This part hangs a gearmotor, with a wheel on its shaft, under a robot's 24 mm square side rail. Measure from the motor's axis at its mounting face: that face is in line with the rail's outer side, the rail's underside is 19 mm up, and M4 cross holes pass through the rail 23 mm up, at 0 and 16 mm to each side. The gearbox is 36 mm across, with a 22 x 1.5 mm pilot and four M3 threads, 7 mm deep, on a 28 mm circle; it goes in from the robot's middle. An 11 mm shaft collar reaches 4 mm out, where a 24 mm hub begins. The floor is 50 mm below the axis. The wheel pushes up with 117 N, 42 mm outside the face, and the motor's torque reaches 0.85 N m. One design must serve all four corners, 4,000 a year.

The wheel's load is well outside the rail, so the bracket must resist tilting as well as lift. A channel astride the rail does both. It is extruded in 6061-T6, sawn to 48 mm and milled, and being symmetrical along the rail it fits every corner.

A 2 mm ledge on each wall meets the rail's underside, and the outer one passes the lift to it. Tilting pulls the inner wall down with 117 × 43 / 24.3 = 207 N, about 70 N for each of three cross screws.

The outer wall is 3 mm thick, which leaves 1 mm to the hub. It has a 1.6 mm deep pilot seat and countersinks for the M3 screws, so no head touches the hub. The inner wall is 2 mm thick. Its 36.2 mm window lets the gearbox through and then steadies it. The foot is 31 mm below the axis, 19 mm above the floor, and has a grid of M4 holes.

CAD program (CadQuery, mm):

```python
"""Motor bracket."""

from math import cos, radians, sin
import cadquery as cq

GRID = 8
M4_HOLE = 4.3
M3_HOLE = 3.4
M3_SINK = 6.8  # seat of an ISO 10642 M3 head
DECK_T = 3
DECK_TOP = 96
DECK_UNDER = DECK_TOP - DECK_T
BEAM = 24
BEAM_Z = DECK_UNDER - BEAM / 2
BEAM_UNDER = DECK_UNDER - BEAM
WHEEL_D = 100
AXLE_Z = WHEEL_D / 2
BRACKET_L, BRACKET_H, BRACKET_FOOT = 48, 60, 31
BRACKET_FACE, BRACKET_WALL, BRACKET_PLAY = 3, 2, 0.3
BRACKET_GAP = BEAM + BRACKET_PLAY
BRACKET_R, BRACKET_ROOT_R = 1.2, 0.6
BRACKET_PASS, BRACKET_SHAFT_HOLE = 36.2, 18  # the inner wall's window steadies the gearbox
BRACKET_BOLT_Z = BEAM_Z - GRID - AXLE_Z
LEDGE, LEDGE_Z = 2, BEAM_UNDER - AXLE_Z  # the rail sits on a ledge on each wall
PILOT_D = 22
PILOT_L = 1.5
MOTOR_PCD = 28
PILOT_SEAT = PILOT_L + 0.1


def turned(point, angle):
    c, s = cos(radians(angle)), sin(radians(angle))
    return (point[0] * c - point[1] * s, point[0] * s + point[1] * c)


MOTOR_HOLES = [turned((MOTOR_PCD / 2, 0), 45 + 90 * k) for k in range(4)]
BRACKET_BOLTS = [GRID * k for k in range(-2, 3)]
BRACKET_FLOOR_HOLES = [(x, y) for x in (-GRID, 0, GRID) for y in BRACKET_BOLTS]


def bracket_section():
    """x from the inner face of the wall that carries the motor."""
    gap = BRACKET_GAP
    top = BRACKET_H - BRACKET_FOOT
    floor = BRACKET_WALL - BRACKET_FOOT
    return [
        (-gap - BRACKET_WALL, -BRACKET_FOOT),
        (BRACKET_FACE, -BRACKET_FOOT),
        (BRACKET_FACE, top),
        (0, top),
        (0, LEDGE_Z),
        (-LEDGE, LEDGE_Z),
        (-LEDGE, LEDGE_Z - LEDGE),
        (0, LEDGE_Z - LEDGE),
        (0, floor),
        (-gap, floor),
        (-gap, LEDGE_Z - LEDGE),
        (LEDGE - gap, LEDGE_Z - LEDGE),
        (LEDGE - gap, LEDGE_Z),
        (-gap, LEDGE_Z),
        (-gap, top),
        (-gap - BRACKET_WALL, top),
    ]


def is_small_round(edge):
    """All but the outer foot corners and the sharp roots on top of the ledges."""
    c = edge.Center()
    at_foot = c.z < -BRACKET_FOOT + 0.01
    on_ledge_top = abs(c.z - LEDGE_Z) < 0.01
    at_tip = 0.01 < -c.x < BRACKET_GAP - 0.01
    return not at_foot and (at_tip or not on_ledge_top)


bracket = (
    cq.Workplane("XZ")
    .polyline(bracket_section())
    .close()
    .extrude(BRACKET_L / 2, both=True)
)
bracket = bracket.edges("|Y").filter(is_small_round).fillet(BRACKET_ROOT_R)
bracket = bracket.edges("|Y and <Z").fillet(BRACKET_R)

bracket = (
    bracket.copyWorkplane(cq.Workplane("YZ", origin=(BRACKET_FACE, 0, 0)))
    .pushPoints([(0, 0)])
    .hole(BRACKET_SHAFT_HOLE, BRACKET_FACE)
    .pushPoints(MOTOR_HOLES)
    .cskHole(M3_HOLE, M3_SINK, 90, depth=BRACKET_FACE)
    .pushPoints([(y, BRACKET_BOLT_Z) for y in BRACKET_BOLTS])
    .hole(M4_HOLE)
)

pilot = cq.Workplane("YZ").circle(PILOT_D / 2).extrude(PILOT_SEAT)
window = cq.Workplane("YZ").circle(BRACKET_PASS / 2).extrude(-(BEAM + 2 * BRACKET_WALL))
floor_holes = (
    cq.Workplane("XY", origin=(-BEAM / 2, 0, -BRACKET_FOOT))
    .pushPoints(BRACKET_FLOOR_HOLES)
    .circle(M4_HOLE / 2)
    .extrude(BRACKET_WALL)
)

result = bracket.cut(pilot).cut(window).cut(floor_holes)
```
